At the load end of each breaker pole, a branch wire is clamped onto a copper strap. This part takes the clamping force. A pole carries 40 A, indoors at up to 40 °C.

The strap is 6.6 mm wide and 1.6 mm thick and runs straight through, parallel to the wire. The wire is 8 AWG, copper or aluminium, 3.7 mm across its strands, and lies directly on the strap. A 1/4-28 screw with a 13.5 mm shank presses on it at right angles and is tightened to 2.3 N m.

Take the strap's face away from the screw as the datum. The case leaves room from 14.1 mm on the screw's side to 3.1 mm on the other, 10.2 mm along the wire and 10.6 mm across it. The part is fitted from the strap's free end. With two in each breaker, the yearly need is 600,000.

Tightened to 2.3 N m, the screw presses with about 2.3 / (0.2 × 0.00635) = 1,800 N, taking a friction factor of 0.2. A closed frame round strap and wire keeps that force within the lug, so the case does not carry it.

The frame has the same section all along the wire, so it is sawn in 10 mm lengths from a hollow 6061-T6 extrusion, then drilled, tapped and tinned. The wire touches the strap itself, so the current need not pass through the lug.

The opening is 7.5 × 7.2 mm. The strap takes 1.6 mm of the height and leaves 5.9 mm for the 3.7 mm wire; across, the strap has 0.3 mm of play on each side.

The roof is 6.5 mm thick to give the screw 6.5 / 0.907 = 7 turns of thread in aluminium. The floor is 3 mm, twice the side walls' 1.5 mm, because it is bent by the load while the walls are mainly stretched.

CAD program (build123d, mm):

```python
"""Lug. X runs along the screw, from its head to its tip, and Y along the wire. The strap's face away from the screw, the brief's datum, is at X = 6.5."""

from build123d import *

LUG_W = 10.2
LUG_L = 10
LUG_ENDS, LUG_ROOM, LUG_ROOM_W = (-7.5, 9.5), (-1, 6.5), 7.2  # for 8 to 6 AWG wire
LUG_SCREW_D = 6.35


def outline(corners):
    """A face from corners (x, y), or (x, y, radius) where they are rounded."""
    with BuildSketch() as sketch:
        Polygon(*[c[:2] for c in corners], align=None)
        for x, y, radius in [c for c in corners if len(c) == 3]:
            fillet(sketch.vertices().sort_by_distance((x, y, 0))[0], radius)
    return sketch.face()


def box(x0, y0, x1, y1, radius=0):
    return [(x, y, radius) if radius else (x, y) for x, y in ((x0, y0), (x1, y0), (x1, y1), (x0, y1))]


LUG_SECTION, LUG_HOLE = box(LUG_ENDS[0], -LUG_W / 2, LUG_ENDS[1], LUG_W / 2, 0.8), box(LUG_ROOM[0], -LUG_ROOM_W / 2, LUG_ROOM[1], LUG_ROOM_W / 2, 0.3)

with BuildPart() as lug:
    with BuildSketch(Plane.XZ):
        add(outline(LUG_SECTION))
        add(outline(LUG_HOLE), mode=Mode.SUBTRACT)
    extrude(amount=LUG_L / 2, both=True)
    with BuildSketch(Plane.YZ):
        Circle(LUG_SCREW_D / 2)
    extrude(amount=LUG_ENDS[0], mode=Mode.SUBTRACT)

result = lug.part
```
